Two identical bars, one turned over, carry the forks of a 2 t truck; we need 400 a year. The forks hook on to ISO 2328 class 2A: a lip 16 mm thick and 13 mm deep along the front edge.

Datum: middle of the length, back face, lip's edge; z runs away from the bar. Forks latch at x = ±220, ±315 and ±410 with 10 mm pins. Each pulls the upper bar forwards with 16 kN and down with 9.8 kN. Two hangers, 51 mm thick, hold it at x = ±150.

The load backrest's sides stand at x = ±470, each with an M12 screw at y = 16, z = -43. A camera sits on the edge away from the lip, on two M5 screws 128 mm apart. The lower bar's back slides on a pad 70 mm high, centred at z = -48.

The outer latch position is the hard case. The fork there stands 235 mm outside the hanger, so it bends the bar forwards with 16 x 0.235 = 3.8 kN m and down with 2.3. I choose 101.6 x 38.1 mm in S355. Without counting the lip, the two bendings come to about 175 and 46 MPa, 221 together at the corner.

The bar is milled, because the hooks need a true lip: a step 13 mm deep behind it leaves the 16 mm that the standard asks for. Six notches, 16 mm wide, cross the lip only and take the latch pins with room to spare. They don't weaken the section that I counted.

The bar is 940 mm long, so the backrest's sides lie flat on its ends, where an M12 thread 24 mm deep takes each screw. Two M5 threads for the camera go into the plain edge. The back stays flat for the pad.

The model, in CadQuery:

```python
"""Fork bar."""

import cadquery as cq

T38 = 38.1
BAR_Y, BAR_LOW, BAR_SPAN, BAR_H, BAR_L, LIP, LIP_H = 80, 36, 407, 101.6, 940, 16, 13  # ISO 2328 class 2A
BAR_T = T38
BAR_TOP = BAR_LOW + BAR_SPAN
FORK_X = 410
NOTCHES = (-FORK_X, -315, -220, 220, 315, FORK_X)  # the inner pair gives 540 over the blades, for a EUR pallet
BACKREST_Y = 102
BACKREST_BOLTS = (270, 400)


def make_fork_bar():  # ISO 2328 class 2; z = 0 is the lip's edge
    beam = (
        cq.Workplane("YZ")
        .polyline([(0, -BAR_H), (BAR_T, -BAR_H), (BAR_T, 0), (BAR_T - LIP, 0), (BAR_T - LIP, -LIP_H), (0, -LIP_H)])
        .close()
        .extrude(BAR_L / 2, both=True)
    )
    notches = (
        cq.Workplane("XY")
        .pushPoints([(x, BAR_T / 2) for x in NOTCHES])
        .rect(16, BAR_T)
        .extrude(-LIP_H)
    )
    end_hole = (
        cq.Workplane("YZ")
        .workplane(offset=BAR_L / 2 - 24)
        .center(BACKREST_Y - BAR_Y - 6, BACKREST_BOLTS[1] - BAR_TOP)
        .circle(12 / 2)
        .extrude(24)
    )
    bottom_holes = (
        cq.Workplane("XY", origin=(0, BAR_T / 2, -BAR_H))
        .pushPoints([(-128 / 2, 0), (128 / 2, 0)])
        .circle(5 / 2)
        .extrude(14)
    )
    return beam.cut(notches).cut(end_hole).cut(end_hole.mirror("YZ")).cut(bottom_holes)


result = make_fork_bar()
```
